Three servomotors hang behind a robot's forearm, and this case carries them and encloses two belts. 400 a year. Origin: the drive line on the forearm's flat rear face, x rearward, y up, z sideways.

- Two motors (3.2 kg each) at y = −124, z = ±47, flange at x = 66: pilot 80 mm, four 7 mm holes for M5 screws on a 100 mm circle. Each must slide 1 mm either way to tension its belt.
- One motor (3.8 kg) on the drive line, flange at x = 102: pilot 95 mm, four screws on a 130 mm circle. It drives a shaft directly and must stay centred.
- Forearm threads, M6: (51, ±78), (−55, ±81), (−165, 0) in y, z. Dowels, 6 mm: (−2, ±83).
- Belts, 9 mm wide, from the drive line to each lower motor: one is centred at x = 20.5, the other at x = 47.5. Their pulleys are up to 62 mm across.

Stay within y = −185 to 75 and z = ±100, since the arm folds close past the column. Fitters must be able to guide and pluck both belts with the motors on. Expect grinding dust.

The motors need seats at two depths, joined by a stiff closed shell. I cast that in A356 on one core: a box to x = 66 for the belt motors, with a smaller box on top that runs on to 102.

The main box is 246 × 188 mm at the joint, and a gusset on one side reaches z = 97, inside the limit. Walls are 7 mm, but only 3.7 mm is left where the lower pilots are bored close to the sides. The motor floors are 10 mm, which gives M5 screws two diameters of thread.

The lower pilots are bored 83 mm for the 80 mm motors, so these can slide. The upper one is a true 95 mm fit, because its shaft has to line up. Two dowels set the whole case to the drive line.

The M6 screws run through posts cast along the walls, with heads sunk 9 mm from the rear. That clamps most of the depth and keeps the posts clear of the belts.

Two 40 × 50 mm windows in the underside let fingers reach each belt. One sheet lid covers both.

CAD program (FreeCAD, mm):

```python
"""Belt case.

X points forward here, Y up and Z sideways, toward the gusset. The forearm's rear face is at X = -148 and the drive line at Y = 155, Z = 0:
the brief's x is -148 - X, and its y is Y - 155.
"""

import math
import FreeCAD as App
import Part
from FreeCAD import Vector

X, Y, Z = Vector(1, 0, 0), Vector(0, 1, 0), Vector(0, 0, 1)
PITCH = {3: 0.5, 4: 0.7, 5: 0.8, 6: 1, 8: 1.25, 10: 1.5, 12: 1.75, 16: 2, 20: 2.5}
CLEARANCE = {3: 3.4, 4: 4.5, 5: 5.5, 6: 6.6, 8: 9, 10: 11, 16: 18, 20: 22}
HEAD = {3: 5.5, 4: 7, 5: 8.5, 6: 10, 8: 13, 10: 16, 12: 18}


class Holes:
    """Like holes. way points out of the face; kind is drill, ream or tap; sink is a counterbore (d, depth)."""

    def __init__(self, points, way, kind, d, depth, through=False, sink=()):
        self.points, self.way, self.kind = points, way, kind
        self.d, self.depth, self.through, self.sink = d, depth, through, sink


class Seat:
    """A machined round bore: the middle of its floor, its diameter and how high it is cut.
    mouth: the depth of a bore that fits something, at which it has its lead-in."""

    def __init__(self, at, way, d, height, mouth):
        self.at, self.way, self.d, self.height, self.mouth = at, way, d, height, mouth


class Motor:
    def __init__(self, pilot, circle):
        self.pilot, self.circle = pilot, circle


def polar(r, angle):
    return r * math.cos(math.radians(angle)), r * math.sin(math.radians(angle))


def bolt_circle(centre, d, count, first=0):
    return [centre + Vector(0, *polar(d / 2, first + 360 * k / count)) for k in range(count)]


def oblong(x0, x1, y0, y1, r):
    """A rectangle with round corners, as the four circles that it is wrapped round."""
    return [(x1 - r, y0 + r, r), (x1 - r, y1 - r, r), (x0 + r, y1 - r, r), (x0 + r, y0 + r, r)]


def cleared(points, way, screw, depth, sunk=0):
    """Clearance holes for a screw size, counterbored for a cap head if sunk."""
    return Holes(points, way, "drill", CLEARANCE[screw], depth, True, (math.ceil(HEAD[screw] + 1), sunk) if sunk else ())


ARM_OFFSET = 155
DRAFT, STOCK, LEAD_IN = 2, 3, 0.5
WRIST_MOTOR = Motor(pilot=80, circle=100)
FLANGE_MOTOR = Motor(pilot=95, circle=130)
BELT_PITCH = 5
ARM_REAR = -148
DRIVE_TEETH, REAR_BELT_LENGTH, LOW_MOTOR_Z = 32, 425, 47
REAR_CENTRES = (REAR_BELT_LENGTH - DRIVE_TEETH * BELT_PITCH) / 2
LOW_MOTOR_Y = ARM_OFFSET - math.sqrt(REAR_CENTRES ** 2 - LOW_MOTOR_Z ** 2)
LOW_MOTOR_X, TOP_MOTOR_X, BELT_CASE_WALL, BELT_CASE_FLOOR = -214, -250, 7, 10
MOTOR_FLOAT = 1
MOTOR_SCREW = 5
BELT_WINDOW = (40, 50)
BELT_WINDOW_Y = 43
BELT_LID_AT = App.Placement(Vector(-181.5, -21.05, 0), App.Rotation(Z, -1.5) * App.Rotation(X, 90))
BELT_LID_SCREWS = [(sx * 27, sy * BELT_WINDOW_Y) for sx in (1, -1) for sy in (1, -1)]
BELT_LID_THREADS = Holes([BELT_LID_AT.multVec(Vector(x, y, 0)) for x, y in BELT_LID_SCREWS], BELT_LID_AT.Rotation.multVec(Z), "tap", 5, 11, True)
BELT_CASE_BOLTS = [(206, 78), (206, -78), (100, 81), (100, -81), (-10, 0)]
BELT_CASE_DOWELS = [(153, 83), (153, -83)]
MOTOR_SEATS = {"A4": Vector(LOW_MOTOR_X, LOW_MOTOR_Y, -LOW_MOTOR_Z), "A5": Vector(LOW_MOTOR_X, LOW_MOTOR_Y, LOW_MOTOR_Z), "A6": Vector(TOP_MOTOR_X, ARM_OFFSET, 0)}
REAR_MOTORS = {"A4": WRIST_MOTOR, "A5": WRIST_MOTOR, "A6": FLANGE_MOTOR}
MOTOR_THREADS = [Holes(bolt_circle(at, REAR_MOTORS[axis].circle, 4, 45), X * -1, "tap", MOTOR_SCREW, BELT_CASE_FLOOR + 4) for axis, at in MOTOR_SEATS.items()]
BELT_CASE_SCREWS = cleared([Vector(LOW_MOTOR_X, y, z) for y, z in BELT_CASE_BOLTS], X * -1, 6, ARM_REAR - LOW_MOTOR_X, 9)
BELT_CASE, BELT_CASE_TOP = oblong(-22, 224, -94, 94, 22), oblong(96, 222, -60, 60, 14)
BELT_CASE_GUSSET = [(ARM_REAR + STOCK, 148, 202, 97), (-208, 152, 162, 95)]  # x, from and to in y, top
BELT_CASE_CUTS = [*(Seat(at + X * (BELT_CASE_FLOOR + 1), X * -1, REAR_MOTORS[axis].pilot + (0 if axis == "A6" else 3 * MOTOR_FLOAT), BELT_CASE_FLOOR + 1, BELT_CASE_FLOOR + 1) for axis, at in MOTOR_SEATS.items()),
                  *MOTOR_THREADS, BELT_CASE_SCREWS, Holes([Vector(ARM_REAR, y, z) for y, z in BELT_CASE_DOWELS], X, "ream", 6, 9)]


def outline(circles, x, grow=0):
    """The arcs and lines of a band laid anticlockwise round circles (y, z, r), in the plane at x."""
    rounds = [(Vector(x, y, z), r + grow) for y, z, r in circles]
    normals = [math.degrees(math.atan2((q - p).z, (q - p).y) - math.acos((r - s) / (q - p).Length)) for (p, r), (q, s) in zip(rounds, rounds[1:] + rounds[:1])]
    arcs = []
    for (p, r), before, after in zip(rounds, normals[-1:] + normals, normals):
        sweep = (after - before) % 360
        arcs.append([p + Vector(0, *polar(r, before + sweep * f)) for f in (0, 0.5, 1)])
    edges = []
    for arc, after in zip(arcs, arcs[1:] + arcs[:1]):
        edges += [Part.Arc(*arc).toShape(), Part.LineSegment(arc[-1], after[0]).toShape()]
    return Part.Wire(edges)


def drafted(circles, x, height, edge=0, grow=0, draft=DRAFT):
    """A pad that stands on the plane at x (hangs under it, if height is negative), with draft and a rounded edge."""
    top = x + height
    pad = Part.makeLoft([outline(circles, x, grow), outline(circles, top, grow - abs(height) * math.tan(math.radians(draft)))], True, True)
    if edge:
        pad = pad.makeFillet(edge, [e for e in pad.Edges if abs(e.CenterOfMass.x - top) < 0.001])
    return pad


def turned(points, at, way):
    corners = [Vector(r, 0, z) for r, z in points]
    solid = Part.Face(Part.makePolygon(corners + corners[:1])).revolve(Vector(0, 0, 0), Z, 360)
    solid.Placement = App.Placement(at, App.Rotation(Z, way))
    return solid


def core_size(holes):
    """Diameter and depth of what is drilled ahead of a tap or reamer."""
    if holes.kind == "tap":
        pitch = PITCH[holes.d]
        return round(holes.d - pitch + 0.001, 1), holes.depth + 2 * pitch
    return (round(holes.d - 0.2, 1), holes.depth + 1) if holes.kind == "ream" else (holes.d, holes.depth)


def cutters(features):
    """The rooms that seats and holes take."""
    rooms = []
    for f in features:
        r = f.d / 2
        if isinstance(f, Seat):
            wall = [(r, f.mouth - LEAD_IN), (r + LEAD_IN, f.mouth), (r + LEAD_IN, f.height + 0.1)]
            rooms.append(turned([(0, 0), (r, 0), *wall, (0, f.height + 0.1)], f.at, f.way))
            continue
        core, deep = core_size(f)
        mouth = [(0, 1), (f.sink[0] / 2, 1), (f.sink[0] / 2, -f.sink[1]), (r, -f.sink[1])] if f.sink else [(0, 1), (r, 1)]
        ahead = {"tap": [(core / 2, -f.depth), (core / 2, -deep)], "ream": [((r + core / 2) / 2, -deep)]}.get(f.kind, [])
        end = [(0, -f.depth)] if f.through else [*ahead, (0, -deep - 0.3 * core)]
        rooms += [turned([*mouth, (r, -f.depth), *end], p, f.way) for p in f.points]
    return rooms


def belt_case_skin():
    rim = ARM_REAR + STOCK
    skin = drafted(BELT_CASE, rim, LOW_MOTOR_X - STOCK - rim, 3, draft=1.5)
    skin = skin.fuse(drafted(BELT_CASE_TOP, rim, TOP_MOTOR_X - STOCK - rim, 3, draft=1.5))
    gusset = Part.makeLoft([outline(oblong(y0, y1, 86, top, 3), x) for x, y0, y1, top in BELT_CASE_GUSSET], True, True)
    return skin.fuse(gusset).removeSplitter()


def belt_case_room():
    rim = ARM_REAR + STOCK
    room = drafted(BELT_CASE, rim, LOW_MOTOR_X + BELT_CASE_FLOOR - rim, 3, -BELT_CASE_WALL, 1.5)
    room = room.fuse(drafted(BELT_CASE_TOP, rim, TOP_MOTOR_X + BELT_CASE_FLOOR - rim, 3, -BELT_CASE_WALL, 1.5)).removeSplitter()
    for y, z in BELT_CASE_BOLTS + BELT_CASE_DOWELS:
        way = Vector(0, (y > BELT_CASE[0][0]) - (y < 0), (z > 0) - (z < 0))
        wall = Vector(0, y, z) + way * (14 / way.Length)
        room = room.cut(drafted([(y, z, 10), (wall.y, wall.z, 15)], LOW_MOTOR_X, 70))
    width, length = BELT_WINDOW
    depth = BELT_CASE_WALL + 4
    for y in (BELT_WINDOW_Y, -BELT_WINDOW_Y):
        window = Part.makeBox(width, length, depth, Vector(-width / 2, y - length / 2, 1 - depth))
        window = window.makeFillet(8, [e for e in window.Edges if abs(e.Length - depth) < 0.001])
        window.Placement = BELT_LID_AT
        room = room.fuse(window)
    return room.removeSplitter()


case = belt_case_skin().cut(belt_case_room())
case = case.common(Part.makeBox(ARM_REAR - TOP_MOTOR_X, 400, 400, Vector(TOP_MOTOR_X, -100, -200)))
facing = Part.Face(outline(BELT_CASE, LOW_MOTOR_X, 5)).extrude(X * -(STOCK + 1))
facing = facing.cut(Part.Face(outline(BELT_CASE_TOP, LOW_MOTOR_X)).extrude(X * -(STOCK + 1)))
case = case.cut(facing)
for room in cutters([*BELT_CASE_CUTS, BELT_LID_THREADS]):
    case = case.cut(room)

result = case.removeSplitter()
Part.show(result)
```
